A carriage runs along a steel box beam. If its switches fail, a buffer at each end of the run must catch it, and this part holds the buffer.

- Datum: the corner between the beam's rear web and the underside of its top flange. The flange overhangs the web by 45 mm.
- The buffer's axis lies along the beam, 58.5 mm behind the web and 32 mm below the flange. The buffer is 30 mm across, with an M8 stud 16 mm long.
- The drive can push with 5.8 kN into the buffer.
- A roller track under the flange ends 12 mm short of the buffer's foot. Beyond the part the beam is free.
- The left and right ends are mirror images. Each machine needs one part at each end, 120 parts a year in all.
- Wet, with abrasive slurry.

A solid block is enough: 60 mm along the beam, 80 out from the web and 50 high, sawn from S235 bar and welded to both web and flange.

The buffer's foot fixes the section. It covers 43.5 to 73.5 mm from the web and 17 to 47 mm below the flange, so 80 x 50 backs it fully. The push acts 58.5 mm from the web, which makes 5800 x 0.0585 = 339 N m. Across the 60 mm length that would be about 11 MPa at the full height of 50 mm.

The beam's own fillet weld runs along the corner between web and flange. A block with a square edge there would ride on the weld and couldn't seat against both, so that edge has a bevel of 12 mm x 45° over the full 60 mm. This leaves 38 mm of height at the web and about 15 MPa, which is still low for S235.

Both end faces have an M8 hole, 18 mm deep in thread, so the same block serves either end of the beam and there is no left and right version to mix up. The two holes with their drill points take about 48 of the 60 mm and do not meet.

The model, in FreeCAD:

```python
"""Beam stop."""

import FreeCAD as App
import Part
from FreeCAD import Vector

SIDES = (1, -1)
PITCH = {4: 0.7, 5: 0.8, 6: 1, 8: 1.25, 10: 1.5, 12: 1.75, 16: 2, 20: 2.5}  # ISO metric coarse
RIB_SNIPE = 12
BUFFER_STUD = 16
BEAM_W = 300
BEAM_H = 285
FLANGE_T = 15
OVERHANG = 45
WEB_Y = BEAM_W / 2
REAR_Y = WEB_Y + OVERHANG
SADDLE_T = 25
LUG = (70, SADDLE_T, 103)
LUG_Y = REAR_Y + 1 + LUG[1] / 2
BEAM_STOP = (60, 80, 50)
BEAM_STOP_Z = 238


def drill(shape, d, points, way, depth):
    """Plain holes into the face that looks along way."""
    return shape.cut([Part.makeCylinder(d / 2, depth, p, -way) for p in points])


def drill_blind(shape, d, points, way, depth):
    """Blind holes that end in the drill's point."""
    shape = drill(shape, d, points, way, depth)
    return shape.cut([Part.makeCone(d / 2, 0, 0.3 * d, p - way * depth, -way) for p in points])


def tap_blind(shape, m, points, way, depth, pitch=None):
    """Blind tapped holes, with the tap drill three pitches deeper."""
    pitch = pitch or PITCH[m]
    shape = drill(shape, m, points, way, depth)
    return drill_blind(shape, m - pitch, points, way, depth + 3 * pitch)


stop = Part.makeBox(*BEAM_STOP, Vector(-BEAM_STOP[0] / 2, 0, -BEAM_STOP[2]))
snipe = [e for e in stop.Edges if e.CenterOfMass.isEqual(Vector(0, 0, 0), 1e-6)]
stop = stop.makeChamfer(RIB_SNIPE, snipe)  # clears the weld between web and flange
for s in SIDES:  # one piece serves either end
    stop = tap_blind(stop, 8, [Vector(s * BEAM_STOP[0] / 2, LUG_Y - WEB_Y, BEAM_STOP_Z - BEAM_H + FLANGE_T)], Vector(s, 0, 0), BUFFER_STUD + 2)

result = stop.removeSplitter()
Part.show(result)
```
